Please design the socket that joins a removable strut to the column below it, in a wind tunnel mount. The strut has to come out for rigging, yet sit without any play in use.

The datum is the column's top end: a steel tube, 80 mm outside and 56 mm inside. The strut's end tapers 1:10, from 40 mm diameter at a height of 180 mm to 34 mm at 120 mm. It carries a key, 10 mm wide and 50 mm long, whose outer face is 22 mm from the axis. An M16 rod screwed into the strut's end runs down through the column and draws the taper home with 70 kN. The strut's head, 68 mm wide over a 34 mm neck, begins 212 mm above the socket's mouth.

Air loads are 1,000 N sideways, 524 mm above the socket's mouth, and 300 N m of twist about the axis. A fixed bore of at least 86 mm surrounds the socket, and the strut may sway 7 mm in it. One a year.

The taper must take the twist by friction, with the key there to set the angle. With a friction of 0.12, a pull of 70 kN presses the cone with about 410 kN, which holds 0.12 × 410,000 × 0.0185 = 910 N m against the 300 asked.

So slim a taper also stays stuck when the rod is slackened: freeing it takes about 410 × (0.12 − 0.05) = 29 kN, and the socket by itself has nothing to push with. I therefore have a steel sleeve made with it, 42 mm inside, 60 mm outside and 190 mm long, split lengthwise into two halves, as the strut's head can't pass through it. It stands on the socket's mouth, which it loads with some 23 MPa, and leaves 22 mm under the head. Two pairs of wedges driven in there, one on each side of the neck, lift the strut free, with the rod's nut slackened but left on. Before that, the model is taken off and the balance under the column is locked, to spare its load cells the blows.

Drawn home, the cone presses on the socket with about 59 MPa and stretches the mouth to some 150 MPa, more beside the keyway. I therefore choose S355, which still welds to the column. The outside is 60 mm: 10 mm of wall at the mouth, 7.7 mm behind the keyway, and 13 mm of room in the 86 mm bore.

It is turned and bored in line, then slotted for the key from the mouth, as no broach can pass the closed lower end. The keyway reaches 22.3 mm from the axis, so the key never bottoms. Under the taper a recess of 46 mm diameter lets the slotting tool run out. A 17.5 mm hole passes the rod. Below, a spigot 55.4 mm in diameter and 20 mm long centres the socket in the tube for welding.

CAD program (FreeCAD, mm):

```python
"""Strut socket."""

import FreeCAD as App
import Part
from FreeCAD import Vector

STRUT_D = 40
COLUMN_D = 80
COLUMN_WALL = 12
SOCKET_D, SOCKET_H, SOCKET_DEEP, SOCKET_SPIGOT, SOCKET_RELIEF = 60, 180, 60, 20, (46, 8)  # a split sleeve stands on the mouth to free the strut
TAPER_D = STRUT_D - SOCKET_DEEP / 10  # the strut tip sits in a 1:10 taper to DIN 1448
KEY, KEY_FLOOR, KEY_PLAY = (10, 8, 50), 14, 0.3  # parallel key DIN 6885
DRAW_THREAD = 16
CLEARANCE = {2.9: 3.2, 3: 3.4, 3.5: 3.9, 4: 4.5, 5: 5.5, 6: 6.6, 8: 9, 10: 11, 12: 13.5, 16: 17.5}


def outline(points):
    """A closed polygon as a face in XZ; its points are (radius, height) of a half section."""
    corners = [Vector(r, 0, z) for r, z in points]
    return Part.Face(Part.makePolygon(corners + corners[:1]))


def rims(part, *corners):
    """The circular edges of a turned piece at these (radius, height) corners."""
    circles = [e for e in part.Edges if isinstance(e.Curve, Part.Circle)]
    return [e for e in circles if any(abs(e.Curve.Radius - r) < 0.01 and abs(e.Curve.Center.z - z) < 0.01 for r, z in corners)]


KEYWAY_TO = KEY_FLOOR + KEY[1] + KEY_PLAY

spigot, mouth, way, relief = COLUMN_D / 2 - COLUMN_WALL - 0.3, STRUT_D / 2, CLEARANCE[DRAW_THREAD] / 2, SOCKET_RELIEF[0] / 2
seat = SOCKET_H - SOCKET_DEEP
floor = seat - SOCKET_RELIEF[1]
socket = outline([(way, -SOCKET_SPIGOT), (spigot, -SOCKET_SPIGOT), (spigot, 0), (SOCKET_D / 2, 0), (SOCKET_D / 2, SOCKET_H), (mouth, SOCKET_H),
                  (TAPER_D / 2, seat), (relief, seat), (relief, floor + 1), (TAPER_D / 2, floor + 1), (TAPER_D / 2, floor), (way, floor)])
socket = socket.revolve(Vector(0, 0, 0), Vector(0, 0, 1), 360)
socket = socket.makeChamfer(1, rims(socket, (spigot, -SOCKET_SPIGOT), (mouth, SOCKET_H), (SOCKET_D / 2, SOCKET_H)))
socket = socket.cut(Part.makeBox(KEYWAY_TO, KEY[0], SOCKET_DEEP + 2, Vector(0, -KEY[0] / 2, seat - 1)))

result = socket
Part.show(result)
```
